Two side plates, joined by a yoke, form the carriage that lifts a floating polishing head; please design the plate. 240 a year.

Datum is the head's tilt axis; x points rearward, y up. The head, 456 across, hangs at (0, 0) in a polymer bush of 14 outside. The lift's trunnion turns in a like bush at (−110, 211). Two links pivot on M10 shoulder screws at (−110, 151) and (−110, 271). The yoke, 5 thick and 150 high, meets the inner face at x −144 to −139, centred on y 211.

The head may tilt 3° each way. It must then stop on rubber buffers, 10 across, at x ±116, whose tops are 25 below the axis. A tank wall stands at x −155.

If the head is caught, the actuator pulls with 2,700 N, half through each plate. Spray and stone dust reach it.

All the forces lie in one plane, so this is a 10 mm plate of S235, laser-cut. The thickness gives the M10 screws their thread and the bushes their seat.

A column rises past the links and trunnion, and a foot reaches back to the tilt axis. The front edge is at x −151, 4 short of the tank wall. At the lower link's hole the column is at least 70 wide. Its middle there is 116 ahead of the tilt axis. A head caught by its rear rim, 228 behind the axis, tilts onto the front buffers and bends the column there with 1,350 × (116 + 228)/8,170 = 57 MPa, well below the yield of 235. A triangular window in the foot saves weight.

The lower edge is also the tilt stop. A buffer's outer edge is 121 from the axis and rises 121 × tan 3° = 6.3, so the edge lies 25 − 6.3 = 18.7 below the axis. It runs to x ±126, to cover both buffers.

Welding to the yoke moves the holes, so seats and threads are finished in line afterwards. Spray would rust bare S235, so the carriage is then painted, with seats and threads masked.

The part in FreeCAD (millimetres):

```python
"""Cheek. Drawn about the head's tilt axis, with y as the height. Its lower edge meets the buffers."""

import math
import FreeCAD as App
import Part
from FreeCAD import Vector

FAR = 1200
PIVOT_Z = (265, 385)
LINK_T = 10
STROKE = 102
RAISED = 70
BUSH_D = 14
CARRIAGE_Z = [z + STROKE / 2 for z in PIVOT_Z]
TRUNNION_Z = sum(CARRIAGE_Z) / 2
GIMBAL = 110
FLOAT = 3
CHEEK_Y = GIMBAL + 1
HEAD_Z = RAISED + 62
HEAD_T = 5
HEAD_TOP, GIMBAL_Z = HEAD_Z + HEAD_T, RAISED + 95
BUFFER, BUFFER_AT = (10, 3), CHEEK_Y + LINK_T / 2


def tan(a):
    return math.tan(math.radians(a))


def rounded(points):
    """A face through corners (x, y) or (x, y, radius)."""
    corners = [Vector(p[0], p[1], 0) for p in points]
    bends = []
    for i, p in enumerate(points):
        corner = corners[i]
        if len(p) == 2:
            bends.append([corner])
            continue
        r = p[2]
        u = (corners[i - 1] - corner).normalize()
        v = (corners[(i + 1) % len(corners)] - corner).normalize()
        half = u.getAngle(v) / 2
        reach = r / math.tan(half)
        middle = corner + (u + v).normalize() * (r / math.sin(half) - r)
        bends.append([corner + u * reach, middle, corner + v * reach])
    edges = []
    for i, bend in enumerate(bends):
        edges.append(Part.LineSegment(bends[i - 1][-1], bend[0]).toShape())
        if len(bend) == 3:
            edges.append(Part.Arc(*bend).toShape())
    return Part.Face(Part.Wire(edges))


def upright(face, z0=-FAR, z1=FAR):
    """A plan view, drawn out from z0 to z1."""
    return face.translated(Vector(0, 0, z0)).extrude(Vector(0, 0, z1 - z0))


def drill(shape, d, places):
    for px, py in places:
        shape = shape.cut(Part.makeCylinder(d / 2, 2 * FAR, Vector(px, py, -FAR)))
    return shape


SKID = GIMBAL_Z - HEAD_TOP - BUFFER[1] - (BUFFER_AT + BUFFER[0] / 2) * tan(FLOAT)
CHEEK_TOP = CARRIAGE_Z[1] - GIMBAL_Z + 19

x = -GIMBAL
cheek = upright(rounded([(-126, -SKID, 3), (126, -SKID, 3), (126, 2, 5), (20, 24, 40), (x + 22, 160, 40), (x + 22, CHEEK_TOP, 15), (x - 41, CHEEK_TOP, 3), (x - 41, 118, 20), (-126, 20)]), -LINK_T / 2, LINK_T / 2)
cheek = cheek.cut(upright(rounded([(-102, 26, 10), (-24, 32, 10), (-104, 128, 6)])))
cheek = drill(cheek, BUSH_D, [(0, 0), (x, TRUNNION_Z - GIMBAL_Z)])
cheek = drill(cheek, 10, [(x, z - GIMBAL_Z) for z in CARRIAGE_Z])

result = cheek
Part.show(result)
```
